The low deck of a tugger has a hatch over the batteries, in an opening 300 mm long and 500 mm wide. One of these parts runs across the vehicle at each wide edge of the opening. It supports deck and hatch, whose undersides are level, 82 mm above the frame's two rails, and it fastens the removable shell to those rails. The shell's side panels are 796 mm apart inside. The rails have M6 nuts 238 mm either side of the middle, 20 mm inside the opening's edge, to be reached through the hatch; welded parts may sit 3 mm off lengthwise. A fitter may set a 23.5 kg battery, 260 mm long, on the hatch's edge. 600 a year.

One bent channel can do all three jobs. It is 796 mm long, to join both side panels, and 82 mm high, to fill the space between rails and deck. Its web stands 15 mm outside the opening, so the upper flange lies under the deck for welding.

Over 520 mm in the middle that flange runs on, 10 mm past the opening's edge, as a ledge for the hatch. A battery's 230 N on it, 18 mm from the web and spread over 260 mm, bends the 2 mm sheet with about 24 MPa.

At the bottom, two feet 40 mm wide reach in under the opening to the M6 nuts. Their holes are slots of 14 × 9 mm along the vehicle, which take up the 3 mm of welding scatter. The outline, ledge and feet come off the laser in one blank, and two bends finish it. DC01 bends and welds cleanly with the shell.

The part in build123d (millimetres):

```python
"""Deck bearer. A channel across the shell: a ledge for the hatch on top, two feet on the rails.

x = 0 is the web's outer face, 15 mm outside the opening's edge, with x pointing in under the opening; z = 0 is the top of the rails.
"""

from build123d import *

WIDTH = 800
HALF = WIDTH / 2
SKIN = 2
INNER = HALF - SKIN
DECK_Z = 395
DECK_T = 3
UNDER_DECK = DECK_Z - DECK_T
SHELL_SLOT = (14, 9)  # for the M6 screws between shell and rails
HATCH_W = 500
RAIL_Z1 = 310
RAIL_HOLE_Y = 238
BEARER_X, BEARER_FLANGE, BEARER_LEDGE, BEARER_SCREW_X = 165, 15, 10, 130  # web and screws from the hatch's middle; web to the opening's edge, and the ledge past it


def outline(points, plane=Plane.XY):
    """A closed outline through (x, y) corners; a third number is that corner's radius."""
    with BuildSketch() as sketch:
        Polygon(*[p[:2] for p in points], align=None)
        for x, y, radius in (p for p in points if len(p) == 3):
            fillet(sketch.vertices().sort_by_distance((x, y, 0))[0], radius)
    return plane * sketch.sketch


def folded(points, t, plane):
    """The section of a bent sheet: thickness t to the left of the path, with inside radii of t unless a corner gives its own."""
    path = [Vector(*p[:2]) for p in points]
    ways = [(b - a).normalized() for a, b in zip(path, path[1:])]
    lefts = [Vector(-w.Y, w.X) for w in ways]
    near, far = [points[0]], [tuple(path[0] + lefts[0] * t)[:2]]
    for k in range(1, len(path) - 1):
        radius = points[k][2] if len(points[k]) == 3 else t
        turns_left = ways[k - 1].cross(ways[k]).Z > 0
        corner = path[k] + (lefts[k - 1] + lefts[k]) * (t / (1 + lefts[k - 1].dot(lefts[k])))
        near.append((path[k].X, path[k].Y, radius + t * turns_left))
        far.append((corner.X, corner.Y, radius + t * (not turns_left)))
    return outline(near + [points[-1], tuple(path[-1] + lefts[-1] * t)[:2]] + far[::-1], plane)


height, reach = UNDER_DECK - RAIL_Z1, BEARER_X - BEARER_SCREW_X + 15
with BuildPart() as bearer:
    extrude(folded([(BEARER_FLANGE - 1, height), (0, height), (0, 0), (BEARER_FLANGE + BEARER_LEDGE, 0)], SKIN, Plane.XZ), INNER, both=True)
    with BuildSketch(Plane.XY.offset(height)):
        with Locations((BEARER_FLANGE - 1, 0)):
            Rectangle(BEARER_LEDGE + 1, HATCH_W + 20, align=(Align.MIN, Align.CENTER))
    extrude(amount=-SKIN)
    with BuildSketch():
        with Locations((BEARER_FLANGE + BEARER_LEDGE, 0)):
            with GridLocations(0, 2 * RAIL_HOLE_Y, 1, 2):
                Rectangle(reach - BEARER_FLANGE - BEARER_LEDGE, 40, align=(Align.MIN, Align.CENTER))
    extrude(amount=SKIN)
    with BuildSketch():
        with Locations(*[(BEARER_X - BEARER_SCREW_X, y * RAIL_HOLE_Y) for y in (-1, 1)]):
            SlotOverall(*SHELL_SLOT)
    extrude(amount=SKIN, mode=Mode.SUBTRACT)

result = bearer.part
```
